On a field robot, each wheel's axle is held between two fork plates, and must drop out downwards without taking the plates off. Design the holder that carries one axle bearing in one plate.
- Plate: 7.9 mm thick, with a slot 58 mm wide, open at the bottom and rounded at the top about the axle's axis.
- Screws: four M6 pass through the plate from outside, on a 76 mm circle, at 0°, 60°, 120° and 180° over the axis.
- Bearing: 25 × 52 × 15 mm. Its wheel-side face lies 22 mm in from the plate's outer face.
- Seal: 32 × 42 × 7 mm, outside the bearing, flush with the plate's outer face.
- Load: up to 5.1 kN on the bearing, mostly upwards, with 1 kN outwards along the axle.
- Mud, water and fertiliser.
- 160 a year, all the same.

Every working face is round and shares one axis, so the cup is turned from 6061-T6 bar, then drilled and anodised against fertiliser.

A 57.95 mm pilot, as long as the plate is thick, stands in the slot. The upward load goes through it straight into the slot's round end, so the screws only clamp. Behind it an 88 mm flange bears on the plate's inner face.

The inside is bored in two steps. The seal sits in 42 mm for the first 7 mm. The bearing is pressed into 51.98 mm for the other 15 mm, against the 5 mm step between them. The step passes the outward push to the flange and the plate. At 5.1 kN the pressure in the bearing's seat is 5,100 / (52 × 15) = 6.5 MPa, which aluminium takes easily.

Four M6 threads run right through the flange, all at or above the axle's height, since the circle's two lower places fall in the slot. With the screws out, cup and axle drop together.

The model, in CadQuery:

```python
"""Bearing cup."""

import math
import cadquery as cq

FORK_T = 7.94
CUP_L, CUP_PILOT, CUP_D, CUP_PCD, CUP_SCREW_ANGLES = 22, 58, 88, 76, (0, 60, 120, 180)
LEAD_IN = 0.5


def polar(r, degrees):
    return r * math.cos(math.radians(degrees)), r * math.sin(math.radians(degrees))


pilot = cq.Workplane("XY").circle((CUP_PILOT - 0.05) / 2).extrude(FORK_T).faces("<Z").edges().chamfer(LEAD_IN)
flange = (
    cq.Workplane("XY", origin=(0, 0, FORK_T))
    .circle(CUP_D / 2)
    .extrude(CUP_L - FORK_T)
    .faces("<Z or >Z")
    .edges()
    .chamfer(LEAD_IN)
)

seal = cq.Workplane("XY").circle(42 / 2).extrude(CUP_L)
bearing = cq.Workplane("XY", origin=(0, 0, 7)).circle(51.98 / 2).extrude(CUP_L - 7)  # 6205-2RS, pressed in N7

cup = pilot.union(flange).cut(seal).cut(bearing)
cup = cup.edges(cq.selectors.RadiusNthSelector(0)).chamfer(LEAD_IN)
cup = cup.faces(">Z").edges(cq.selectors.RadiusNthSelector(0)).chamfer(LEAD_IN)

screws = (
    cq.Workplane("XY", origin=(0, 0, FORK_T))
    .pushPoints([polar(CUP_PCD / 2, angle) for angle in CUP_SCREW_ANGLES])
    .circle(6 / 2)
    .extrude(CUP_L)
)

result = cup.cut(screws)
```
